This part joins an upright tube, which carries a robot's head, to a sloping steel plate.

Datum: the centre of the tube's foot.

- Tube: aluminium, 46 mm across with a 3 mm wall. It has four M4 screw cores at the corners of a 23 mm square, open at the foot.
- Plate: 2.5 mm thick, rising 10 degrees to the rear, with a 26 mm cable hole in line with the tube. It can be reached from below.
- A cover lies parallel to the plate, 19.5 mm above it; everything but the tube stays beneath.
- Four cables with their plugs are threaded through: keep a round way of 20 mm.
- Load: 50 N in any direction at the head's top, 270 mm above the tube's foot.
- The tube must stand upright without adjustment.
- 2,000 a year.

The push on the head gives 50 x 0.27 = 13.5 N m. Across the tube's 23 mm screw square that is about 290 N in each pulled M4 screw, or 415 N in one if the push is diagonal, which is modest. What matters is the angle.

A solid wedge holds it. I saw it to length from aluminium strip that is already bevelled by 10 degrees, so no cut has to set the slope. It measures 70 x 50 mm and is 13 mm thick on the tube's axis, about 17 mm in front and 9 mm at the rear. That stays under the cover.

The tube is screwed on first, from below. The M4 heads sit in 8 mm counterbores that leave 5 mm of metal under the tube. Then four M5 screws come up through the plate, into threads at 54 x 32 mm, tapped square to the slope so that their heads lie flat. A bore of 22 mm passes the cables.

The model, in CadQuery:

```python
"""Neck socket. A wedge that sets the neck upright on the sloping top plate."""

import math

import cadquery as cq

SIDES = (1, -1)  # left, right; the front is -y
FAR = 300  # past the robot's sides, for through cuts


def grid(dx, dy, x=0, y=0):
    """Four spots, dx by dy, about x and y."""
    return [(x + i * dx / 2, y + j * dy / 2) for j in SIDES for i in SIDES]


CLEAR = {3: 3.4, 4: 4.5, 5: 5.5, 6: 6.6}  # ISO 273, medium
DECK_SLOPE = math.radians(10)
NECK_PORTS = 23
SOCKET, SOCKET_HOLES, NECK_BORE = (70, 50, 13), (54, 32), 22
SOCKET_SEAT, SOCKET_BORE = 5, 8

NECK_SCREWS = grid(NECK_PORTS, NECK_PORTS)
SOCKET_FOOT = cq.Plane(
    origin=(0, 0, -SOCKET[2]),
    xDir=(1, 0, 0),
    normal=(0, -math.sin(DECK_SLOPE), math.cos(DECK_SLOPE)),
)

half = SOCKET[1] / 2
rise = half * math.tan(DECK_SLOPE)

neck_bore = cq.Workplane("XY").circle(NECK_BORE / 2).extrude(-FAR)
neck_screws = cq.Workplane("XY").pushPoints(NECK_SCREWS).circle(CLEAR[4] / 2).extrude(-FAR)
screw_seats = (
    cq.Workplane("XY", origin=(0, 0, -SOCKET_SEAT))
    .pushPoints(NECK_SCREWS)
    .circle(SOCKET_BORE / 2)
    .extrude(-FAR)
)
foot_holes = cq.Workplane(SOCKET_FOOT).pushPoints(grid(*SOCKET_HOLES)).circle(5 / 2).extrude(FAR)

socket = (
    cq.Workplane("YZ")
    .polyline([(-half, 0), (-half, -SOCKET[2] - rise), (half, -SOCKET[2] + rise), (half, 0)])
    .close()
    .extrude(SOCKET[0] / 2, both=True)
    .cut(neck_bore)
    .cut(neck_screws)
    .cut(screw_seats)
    .cut(foot_holes)
)

result = socket
```
